Please design the left side wall of a mobile robot's chassis. It carries the arm's base plate and ties the floor to the top plates. Datum: x from the robot's centre, y rearward, z from the ground.

- Floor: top at z 43.
- Cross walls: end at x 138, y −128 to −124 and 333 to 337, up to z 358. A shelf joins them at z 196 to 200.
- Arm base plate: edge at x 138, y 337 to 515, z 339 to 359. It brings 1.4 kN vertically at y 446.
- Cable ledge: meets x 142, y −320 to 110, z 157 to 161.
- Top plates: underside at z 429, M4 screws at x 159, y −370, −180, 0, 180, 300, 440.
- Equipment rack: against x 142, M4 screws at y −380 and 310, z 230 and 404.
- A wheel motor, 68 in diameter, crosses at y 80, z 100 and moves 17 up and down.
- Rear cover's inside: (y 440, z 46), (583, 260), (499, 433).

Indoors, occasional splashes. 50 a year.

The wall is welded to its neighbours and must hold threads, so I cut it from 4 mm S235 and bend it once. Laser and press brake need no tooling of their own at 50 a year.

The wall stands at x 138 to 142. Its top edge turns outward to x 172, which gives the top plates a 4 mm seat for six M4 threads and stiffens the long edge. Four more M4 threads take the rack.

The rear edge slopes to stay inside the cover. The motor gets a window from y 30 to 130 that is open at the bottom and ends at z 155. The motor rises to 100 + 34 + 17 = 151, so 4 mm remain.

Six closed windows save weight. The front lower one leaves the cable ledge no wall from y −320 to −185, so the ledge is welded from y −185 to 110 and its front 135 mm stands free. That end bears only cables. The narrowest strip under the arm is about 35 mm wide, between the rearmost window and the sloping edge. Its middle lies at y 488, 42 mm behind the load, so it bends as well. If it bore the whole load alone, it would see 1,400 N/(35 × 4) + 1,400 × 42/(4 × 35²/6) = 10 + 72 = 82 MPa, about a third of S235's yield of 235 MPa. The windows' inner corners have a radius of 15 mm.

The part in OpenSCAD (millimetres):

```openscad
// Spine left.

$fn = 96;
eps = 0.01;

HOOD_T = 1.5;
HOOD_Z = 435.5;
FLOOR_Z = 37;
FLOOR_T = 6;
FLOOR_TOP = FLOOR_Z + FLOOR_T;
PLATE_T = 4;
PLATE_R = 4;
SPINE_X = 138;
SPINE_FLANGE = 172;
TOP_T = 5;
TOP_Z = HOOD_Z - HOOD_T;
SPINE_TOP = TOP_Z - TOP_T;
SPINE_SIDE = [
    [-445, FLOOR_TOP], [430, FLOOR_TOP], [560, 260], [530, 358], [494, 400],
    [494, SPINE_TOP], [-400, SPINE_TOP], [-400, 400], [-445, 300]
];
SPINE_WINDOWS = [  // y, z, width, height
    [-300, 130, 230, 110], [80, 85, 100, 140], [240, 128, 160, 124],
    [-270, 320, 190, 130], [-15, 305, 150, 120], [200, 320, 170, 130],
    [420, 240, 110, 130]
];
TOP_SCREWS_X = 159;
TOP_SCREWS_Y = [-370, -180, 0, 180];
HOOD_SCREWS_Y = [300, 440];
RACK_SCREWS = [[-380, 230], [-380, 404], [310, 230], [310, 404]];
SCREW_D = 4;

function arc(centre, r, from, to) =
    [for (i = [0 : $fn / 4]) let (a = from + (to - from) * i / ($fn / 4)) centre + r * [cos(a), sin(a)]];

// The bent sheet's section, x across and z up.
module spine_section() {
    outer_r = PLATE_R + PLATE_T;
    bend = [SPINE_X + outer_r, SPINE_TOP - outer_r];
    polygon(concat(
        [[SPINE_X, FLOOR_TOP]],
        arc(bend, outer_r, 180, 90),
        [[SPINE_FLANGE, SPINE_TOP], [SPINE_FLANGE, SPINE_TOP - PLATE_T]],
        arc(bend, PLATE_R, 90, 180),
        [[SPINE_X + PLATE_T, FLOOR_TOP]]
    ));
}

module spine_sheet() {
    rotate([90, 0, 0])
        linear_extrude(height = 1200, center = true)
            spine_section();
}

module windows(spots, radius = 15) {
    for (s = spots)
        translate([s[0], s[1]])
            offset(r = radius)
                square([s[2] - 2 * radius, s[3] - 2 * radius], center = true);
}

// The spine's outline with its windows, seen along x.
module spine_side() {
    rotate([90, 0, 90])
        linear_extrude(height = 700)
            difference() {
                polygon(SPINE_SIDE);
                windows(SPINE_WINDOWS);
            }
}

module screw_hole() {
    translate([0, 0, -eps])
        cylinder(d = SCREW_D, h = PLATE_T + 2 * eps);
}

module spine_holes() {
    for (p = RACK_SCREWS)
        translate([SPINE_X, p[0], p[1]])
            rotate([0, 90, 0])
                screw_hole();
    for (y = concat(TOP_SCREWS_Y, HOOD_SCREWS_Y))
        translate([TOP_SCREWS_X, y, SPINE_TOP - PLATE_T])
            screw_hole();
}

difference() {
    intersection() {
        spine_sheet();
        spine_side();
    }
    spine_holes();
}
```
